Plastic bins hang by their rims between two rails and slide out to the front. Half of the rails work on a bin's left and half on its right; 32,000 a year in all.

Datum: cabinet mid-depth, y to the back.
- Bay between boards: 318 mm. Cabinet front: y −230; back sheet: y 216.
- Rim: 308 x 420 mm, 38 mm corners, skirt 15 mm high and 2.5 mm thick. A lid may add 5 mm of height, set in 4 mm from the edge. Below the rim the bin is 284 mm wide. Pushed home, its rear end is at y 208.
- Pilots for 3.5 x 16 screws: y −174, −14 and 146 on one side, −142, 18 and 178 on the other.
- Half out, a full bin presses 34 N down at each rail's mouth and 6 N up at its tail.
- Children push bins in carelessly.

One moulding should serve both sides, so I make the channel symmetrical about its length and turn it over for the other hand. It carries all six screw holes and uses three.

The channel is 21 mm high: rim and lid take 20 mm. The web is 3 mm thick, which leaves 2 mm of play beside the rim. Ledges that reach 14 mm from the board then give 9 mm of bearing. The upper ledge holds down the tail of a half-open bin. At the mouth, 34 N acts at most 6.5 mm from the web, when the bin has shifted fully to the other side; spread over 20 mm of a 2.5 mm ledge, that is 34 x 6.5/(20 x 2.5²/6) = 11 MPa, low for PC. I choose PC for its stiffness and low creep.

The mouth flares by 3 mm on each side over 14 mm, to catch a badly aimed rim. A 3.5 mm wall closes the rear and stops the bin at its round corners. The part is 396 mm long, and with 0.6° of draft it leaves the mould square to the web.

The part in CadQuery (millimetres):

```python
"""Runner. A channel with a flared mouth and a closed end; turned over, it serves the other side.

It lies on its web: x is the cabinet's y, from the same mid-depth, and z = 0 is the face on the board.
"""

from math import radians, sqrt, tan
import cadquery as cq

WIDTH = 690
BOARD = 18
INNER = WIDTH - 2 * BOARD
FIX_D = 3.5
FIX_HOLE = 3.8
BIN_WIDTH = 308
BIN_R = 38
BIN_LENGTH = 420
ROOT_R = 0.6
DRAFT = 0.6
BAY_X, BIN_Y = (INNER + BOARD) / 4, -2
RUNNER_FRONT, FLARE, FLARE_LENGTH = -198, 3, 14
RUNNER_WEB, RUNNER_REACH, LEDGE, CHANNEL, STOP_WALL = 3, 14, 2.5, 21, 3.5
RUNNER_HOLES = {1: (-174, -14, 146), -1: (-142, 18, 178)}  # by the way it faces, so that no screws meet in the partition
BEARING = BIN_WIDTH / 2 - (BAY_X - BOARD / 2 - RUNNER_REACH)  # of a rim on its ledge
RUNNER_STOP = BIN_Y + BIN_LENGTH / 2 - BIN_R + sqrt(BIN_R**2 - (BIN_R - BEARING) ** 2)
BOTH = (-1, 1)


def slope(degrees):
    return tan(radians(degrees))


def outline(half, over, rear):
    edge = [(rear, half), (RUNNER_FRONT + FLARE_LENGTH, half), (RUNNER_FRONT - over, half + FLARE * (1 + over / FLARE_LENGTH))]
    points = edge + [(x, -y) for x, y in reversed(edge)]
    return cq.Sketch().polygon(points + points[:1]).vertices("<<X[1]").fillet(2 * FLARE_LENGTH)


lean = (RUNNER_REACH - RUNNER_WEB) * slope(DRAFT)
runner = (
    cq.Workplane("XY")
    .placeSketch(outline(CHANNEL / 2 + LEDGE, 0, RUNNER_STOP + STOP_WALL))
    .extrude(RUNNER_REACH, taper=DRAFT)
)
channel = (
    cq.Workplane("XY", origin=(0, 0, RUNNER_REACH))
    .placeSketch(outline(CHANNEL / 2 + lean, 1, RUNNER_STOP))
    .extrude(RUNNER_WEB - RUNNER_REACH, taper=DRAFT)
)
runner = runner.cut(channel)
runner = runner.faces("|Z").faces("<Z[1]").edges("not <X").fillet(1.5 * ROOT_R)
runner = (
    runner.copyWorkplane(cq.Workplane("XY", origin=(0, 0, RUNNER_WEB)))
    .pushPoints([(x, 0) for way in BOTH for x in RUNNER_HOLES[way]])
    .cskHole(FIX_HOLE, 2 * FIX_D, 90)
)

result = runner
```
